This shaft turns by about 10° when a button is pressed or a fuse blows, and so releases a switch. Distances run forward from the back of the mechanism's rear plate.

- Bearings: 10.1 mm bore, at 0 to 6 and 98 to 104.
- Behind, a coupling drives it: bore 10.3 from -4 to -8, with a slot 5.2 wide, parallel to the cross holes below, down to -15.
- Fixed to it: a lifter (bore 10, 6.3 to 18.3), an arm (bore 14, 80 to 86) and a flag (bore 10, 122 to 134). Their 3 mm cross holes lie at 12.3, 83 and 127.
- Loose on it: washer and pawl, bore 10, 18.3 to 28.
- The front panel begins at 139.
- If someone leans on the barred handle with 500 N, the arm presses across the shaft with 7.2 kN.
- 800 a year, indoors.

Turning the shaft takes little; barring the handle sizes it. The 7.2 kN act 18 mm from the middle of the front bearing and 80 from the rear one: 7.2 × 18 × 80 / 98 = 106 Nm. At 10 mm throughout, that would be 1,090 MPa.

So the shaft has 13.95 mm under the arm and 16 mm behind it. The arm's cross hole is the weakest place: at worst 106 Nm / 170 mm³ = 620 MPa. That needs tempered 42CrMo4, and a test.

The steps also place the parts. The 16 mm length, from 28.2 to 80, has the pawl against one shoulder and the arm against the other. Journals are 9.95 mm. A clip in a groove behind the rear plate and the lifter in front of it hold the shaft endways.

The rear end is a tang 5 mm thick and 7 long for the coupling. The shaft is turned, and blackened rather than plated, which leaves the journals their size.

The model, in FreeCAD:

```python
"""Trip shaft, along z, which runs forward. z = 0 lies 46 mm in front of the back of the rear plate; the constants ending in _Y count backward from there."""

import FreeCAD as App
import Part
from FreeCAD import Vector

TIGHT = 0.02
TRIP_ARM_Y = -34
TRIP_ARM_T = 6
TRIP_ARM_SEAT = 14
TRIP_SHAFT_Y = 60
TRIP_PIN_Y = (33.7, -81)
TRIP_PIN = (3, 16)
TRIP_ARM_PIN_Y = TRIP_ARM_Y - TRIP_ARM_T / 2
TRIP_JOURNAL = 9.95
TANG = (5, 7)


def block(xs, ys, zs):
    size = [abs(b - a) for a, b in (xs, ys, zs)]
    return Part.makeBox(*size, Vector(min(xs), min(ys), min(zs)))


def turned(points):
    """Revolves (radius, z) points about the z axis."""
    outline = [Vector(0, r, z) for r, z in points]
    profile = Part.Face(Part.makePolygon(outline + outline[:1]))
    return profile.revolve(Vector(0, 0, 0), Vector(0, 0, 1), 360)


def steps(*runs, start=0, lead=0.5):
    """The profile of a stepped shaft from (diameter, length) runs, with a chamfer at each end."""
    points, z = [], start
    for d, length in runs:
        points += [(d / 2, z), (d / 2, z + length)]
        z += length
    first, last = points[0][0], points[-1][0]
    if lead:
        points = [(first - lead, start), (first, start + lead), *points[1:-1], (last, z - lead), (last - lead, z)]
    return [(0, start), *points, (0, z)]


def centre_hole(z):
    return Part.makeCone(0, 1.5, 1.5, Vector(0, 0, z - 1.5))


def mill_flats(width, start, end):
    return [block((-30, 30), (side * width / 2, side * 30), (start, end)) for side in (-1, 1)]


E_CLIP = {4: (9, 0.7), 6: (12, 0.7), 8: (16, 1), 9: (18.5, 1.1), 12: (23, 1.3)}


def clip_groove(d):
    return d, E_CLIP[d][1] + 0.05


profile = steps((TRIP_JOURNAL, 12.75), clip_groove(8), (TRIP_JOURNAL, 28.4), (16, 51.8), (TRIP_ARM_SEAT - 0.05, 17), (TRIP_JOURNAL, 38), start=-TRIP_SHAFT_Y)
shaft = turned(profile)
shaft = shaft.cut(centre_hole(profile[-1][1]))
for flat in mill_flats(TANG[0], -TRIP_SHAFT_Y, TANG[1] - TRIP_SHAFT_Y):
    shaft = shaft.cut(flat)
for y in (*TRIP_PIN_Y, TRIP_ARM_PIN_Y):
    shaft = shaft.cut(Part.makeCylinder((TRIP_PIN[0] - TIGHT) / 2, 20, Vector(-10, 0, -y), Vector(1, 0, 0)))

result = shaft
Part.show(result)
```
